Several joints of a robot use a servo inside a sheet-metal fork. One ear is driven by the servo; the other needs a plain pivot on the opposite side. That pivot is your part. Each robot has five, so 5,000 a year.

Measure from the mounting face behind the servo, on the joint's axis.
- Mounting face: an M3 thread on the axis.
- Fork ear: aluminium, from 3 to 6 mm off the face, with a 9.2 mm hole.

The ear swings up to about 70° at no more than 60° a second. The worst joint presses on the pivot with 113 N: a 6 N·m moment over ears 53 mm apart. It must run quietly without grease, since cloth lies close by, and must keep the ear from sliding off outward.

The ear needs a smooth bearing that runs dry. Acetal slides well on aluminium, and the part is a simple round one, so I turn it from rod and part it off.

The body is 9 mm across, which leaves 0.2 mm of play in the ear's hole. The pressure is 113 / (9 × 3) = 4.2 MPa, low for acetal at this slow swing.

It stands on the mounting face and is 6.4 mm long up to its flange. The ear ends at 6 mm, so it keeps 0.4 mm of end play and is never clamped when the screw is tightened. The flange is 14 mm across and 1.5 mm thick; it overlaps the hole's edge by 2.4 mm all round and holds the ear in. A 3.4 mm bore takes one M3 screw on the axis, which fixes the bush while the ear turns round it.

CAD program (CadQuery, mm):

```python
"""Idler bush."""

import cadquery as cq

THICK = 3
CLEAR = {2.5: 2.9, 2.9: 3.3, 3: 3.4, 4: 4.5}
HORN = 3
BUSH_D = 9
BUSH_L = HORN + THICK + 0.4
BUSH_FLANGE = 1.5
BUSH_FLANGE_D = 14


def make_idler_bush():
    return (
        cq.Workplane("XY")
        .circle(BUSH_D / 2)
        .extrude(BUSH_L)
        .faces(">Z")
        .workplane()
        .circle(BUSH_FLANGE_D / 2)
        .extrude(BUSH_FLANGE)
        .faces(">Z")
        .workplane()
        .hole(CLEAR[3])
    )


result = make_idler_bush()
```
